- Holds 320 litres of hydraulic oil, with air space above, high up in the back of a plate shear.
- The machine's side plates, 2900 mm apart, close its ends.
- Heights are from the floor, depths from the cut line. A flat lid, with its underside at 1508 mm, reaches from 612 to 1198 mm deep and is joined on oil-tight.
- Room: depths from 560 to 1200 mm, and for the trough itself nothing below 1225 mm, where a light curtain ends.
- A drain valve with a G1/2 stud and an oil sight glass with a G3/4 stud screw in; the glass is read from the rear.
- Load: oil, lid, pump set and valves, with the trough itself about 10 kN, spread along the length.
- 60 a year.

The side plates already form the ends, so the trough needs only a floor and two walls. One sheet folded to a U gives all three, and the long bottom edges are bends, not seams that could leak.

Outside it runs from 620 to 1190 mm deep, which leaves the lid 8 mm of overlap on each side for a fillet weld. The floor's underside is at 1240 mm. Inside, 554 × 2900 mm puts 320 litres at 199 mm deep, with about 60 mm of air above.

The wall is 8 mm S235. The two upright walls span the machine as beams: 10 kN × 2900/8 on two sections of 8 × 268 mm is about 19 MPa. The same thickness takes the drain and sight-glass threads directly, with no welded bosses. The drain is in the floor near the rear wall, and the glass sits in the rear wall about 160 mm above the floor, below the oil's level.

CAD program (OpenSCAD, mm):

```openscad
// Tank trough. Welded between the side plates, which are its ends.

$fn = 96;

OUTER = 1500;
SIDE_T = 50;
INNER = OUTER - SIDE_T;
TANK_FRONT = 620;
TANK_BACK = 1190;
TANK_LOW = 1240;
TANK_TOP = 1520;
TANK_T = 8;
TANK_R = 12;
LID_T = 12;
DRAIN = [300, 1150];
LEVEL = [-400, 1410];
G12 = 20.96;
G34 = 26.44;
LID_LOW = TANK_TOP - LID_T;
eps = 0.1;

// A section in y and z with its two lower corners rounded.
module round_bottomed(front, back, low, top, radius) {
    hull() {
        for (y = [front + radius, back - radius])
            translate([y, low + radius])
                circle(r = radius);
        translate([front, low + radius])
            square([back - front, top - low - radius]);
    }
}

// The bent sheet's section, open at the top.
module tank_section() {
    difference() {
        round_bottomed(TANK_FRONT, TANK_BACK, TANK_LOW, LID_LOW, TANK_R + TANK_T);
        round_bottomed(TANK_FRONT + TANK_T, TANK_BACK - TANK_T,
                       TANK_LOW + TANK_T, LID_LOW + eps, TANK_R);
    }
}

// Cuts along z from the origin, and opens both faces.
module drill(diameter, depth) {
    translate([0, 0, -eps])
        cylinder(d = diameter, h = depth + 2 * eps);
}

module trough() {
    difference() {
        translate([-INNER, 0, 0])
            rotate([90, 0, 90])
                linear_extrude(height = 2 * INNER)
                    tank_section();

        translate([DRAIN[0], DRAIN[1], TANK_LOW])
            drill(G12, TANK_T);

        translate([LEVEL[0], TANK_BACK, LEVEL[1]])
            rotate([90, 0, 0])
                drill(G34, TANK_T);
    }
}

trough();
```
